A liner for the network window in a gripper's round housing. It should cover the window's edge, and take the rubbing of plugs and of the screwdriver that presses the plug's latch.

- Housing: 70 mm outside diameter, 63 mm bore. The window is 16.8 × 16.4 mm with 2.6 mm corners, cut parallel to a radius, its centre 9 mm to one side of it.
- A second window begins 10.5 mm from this one's centre, toward that radius, and must stay open.
- The plug and screwdriver need an opening of 15 × 14.6 mm.
- Inside the bore, boards are lowered past the window, so nothing may stand into it.
- No load beyond handling; dry, indoors.
- 50 a year.

At 50 a year a mould does not pay, and the frame has thin walls and a curved seat, so it is printed in resin.

A sleeve of 16.6 × 16.2 mm goes into the window with 0.1 mm of play all round, enough for glue. Its wall is 0.8 mm, which leaves the full 15 × 14.6 mm open. It ends on the 31.5 mm radius, flush with the bore, so the boards pass.

Outside, a rim stands 1.2 mm proud and reaches 1.1 mm beyond the sleeve. It hides the cut edge and stops the frame from being pushed in. Its back follows the 35 mm radius of the housing; as the window is off centre, a flat back would rock. On the side of the second window the rim ends 9.4 mm from the centre, 1.1 mm short of that opening.

The model, in CadQuery:

```python
"""Port frame."""

import cadquery as cq

BASE_D, BASE_BORE = 70, 63
PORT_OFFSET = 9
PORT_SIZE = (15, 14.6)
PORT_Z = 420
FRAME_WALL = 0.8
FRAME_RIM = 1.9
FRAME_PROUD = 1.2

PORT_CORNER = 1.7


def port_window(y, grow=0):
    return (
        cq.Workplane("YZ", origin=(0, y, PORT_Z))
        .rect(PORT_SIZE[0] + grow, PORT_SIZE[1] + grow)
        .extrude(BASE_D)
        .edges("|X")
        .fillet(PORT_CORNER + grow / 2)
    )


def make_port_frame():
    """Lines the window of the network socket, and stands round it as a raised frame; +x points out of the housing.
    Z is the housing's axis, and the window's centre lies at y = 9, z = 420, a height counted from the gripper's origin."""
    outer, low, high = BASE_D / 2, PORT_Z - PORT_SIZE[1], PORT_Z + PORT_SIZE[1]
    frame = cq.Workplane("XY")
    for grow, inner in ((2 * FRAME_RIM, outer), (2 * FRAME_WALL, BASE_BORE / 2)):
        step = (
            cq.Workplane("XY", origin=(0, 0, low))
            .circle(outer + FRAME_PROUD)
            .circle(inner)
            .extrude(high - low)
            .intersect(port_window(PORT_OFFSET, grow))
        )
        frame = frame.union(step)
    return frame.cut(port_window(PORT_OFFSET))


result = make_port_frame()
```
